- Connects one end of a heavy extension spring, which has no hooks, to a pin.
- Datum: the pin's axis. The spring's centre line passes through it at right angles.
- A steel eye, 22 mm outside and 15 mm long, runs on the pin and must be fixed to this part.
- Spring: 50 mm outside, 7 mm wire, 20.5 coils, of which 17 must stay free to work.
- As installed, the wire crosses the plane square to the pin 22.5, 27, 31.5, 36, 40.5 and 45 mm from the datum, alternately 21.5 mm to the right and to the left of the centre line, starting on the right.
- Pull: 0.65 to 1.73 kN, once for each closing of a circuit breaker.
- Two in each breaker: 4,000 a year.

With no hook on the spring, the plate itself holds the wire: the end coils are screwed through four holes of 7.5 mm, at the first four crossings. That takes up 1.75 coils at each end, so 17 of the 20.5 work.

The next crossings must not rub. The plate's edge therefore ends at 36.75 mm on the right and 41.25 mm on the left, just short of the wire's underside at 37 and 41.5 mm. This gives the stepped outline.

A 22.1 mm hole takes the eye. The thinnest steel is the 1.5 mm beyond each wire hole: if one took the whole 1.73 kN, its two shear planes of 1.5 x 5 mm would see about 115 MPa.

S355 sheet, 5 mm thick, is cut by laser. The wire's holes are drilled, and tumbling rounds their edges, because a sharp edge would notch the spring.

CAD program (FreeCAD, mm):

```python
"""Spring plate. About its pin. The spring's end coils are screwed through its holes; its edge steps back for the first coil that works."""

import math
import FreeCAD as App
import Part
from FreeCAD import Vector

O = (0, 0)


def sin(angle):
    return math.sin(math.radians(angle))


def cos(angle):
    return math.cos(math.radians(angle))


def radial(centre, radius, angle):
    return centre[0] + radius * cos(angle), centre[1] + radius * sin(angle)


PLATE_T = 5
CAM = (66, 150)
CRANK_R = 30
CRANK_PIN = radial(CAM, CRANK_R, 90)
ANCHOR = (CAM[0], 405)
CLOSE_SPRING_D = 50
CLOSE_WIRE = 7
CLOSE_PITCH = 9
CLOSE_COILS = 20.5
CLOSE_COIL_R = (CLOSE_SPRING_D - CLOSE_WIRE) / 2
CLOSE_START = (ANCHOR[1] - CRANK_PIN[1] - CLOSE_COILS * CLOSE_PITCH) / 2  # from a pin to the end of the wire
EYE_D, EYE_PLATE_R, EYE_HOLES, EYE_HOLE_D, EYE_RIM = 22, 16, 4, 7.5, 3


def outline(*corners):
    """Edges from the first corner (u, v) to the last, through rounded corners (u, v, radius)."""
    edges = []
    last = Vector(corners[0][0], corners[0][1], 0)
    for before, here, after in zip(corners, corners[1:], corners[2:]):
        point, radius = Vector(here[0], here[1], 0), here[2]
        back = (Vector(before[0], before[1], 0) - point).normalize()
        ahead = (Vector(after[0], after[1], 0) - point).normalize()
        half = back.getAngle(ahead) / 2
        leg, rise = radius / math.tan(half), radius / math.sin(half) - radius
        start, end = point + back * leg, point + ahead * leg
        middle = point + (back + ahead).normalize() * rise
        edges.append(Part.LineSegment(last, start).toShape())
        edges.append(Part.Arc(start, middle, end).toShape())
        last = end
    edges.append(Part.LineSegment(last, Vector(corners[-1][0], corners[-1][1], 0)).toShape())
    return edges


def hole(d, place):
    """A cutter for a hole right through the piece, along z."""
    return Part.makeCylinder(d / 2, PLATE_T + 2, Vector(place[0], place[1], -1))


wires = [((-1)**k * CLOSE_COIL_R, CLOSE_START + (k + 0.5) * CLOSE_PITCH / 2) for k in range(EYE_HOLES)]
half, past = CLOSE_COIL_R + EYE_HOLE_D / 2 + EYE_RIM, CLOSE_PITCH - EYE_HOLE_D / 2
(_, foot), _, (_, low), (_, high) = wires

# The flank runs through the rim at -40 degrees and leaves the round eye a little further up
rim = Vector(*radial(O, EYE_PLATE_R, -40), 0)
flank = (Vector(half, foot - CLOSE_PITCH, 0) - rim).normalize()
leave = rim - flank * (2 * rim.dot(flank))

edges = outline((leave.x, leave.y), (half, foot - CLOSE_PITCH, 8), (half, low + past, 2), (CLOSE_PITCH, low + past, 5), (-CLOSE_PITCH, high + past, 5),
                (-half, high + past, 2), (-half, foot - CLOSE_PITCH, 8), (-leave.x, leave.y))
edges.append(Part.Arc(Vector(-leave.x, leave.y, 0), Vector(0, -EYE_PLATE_R, 0), leave).toShape())
plate = Part.Face(Part.Wire(edges)).extrude(Vector(0, 0, PLATE_T))
plate = plate.cut(hole(EYE_D + 0.1, O))
for place in wires:
    plate = plate.cut(hole(EYE_HOLE_D, place))

result = plate
Part.show(result)
```
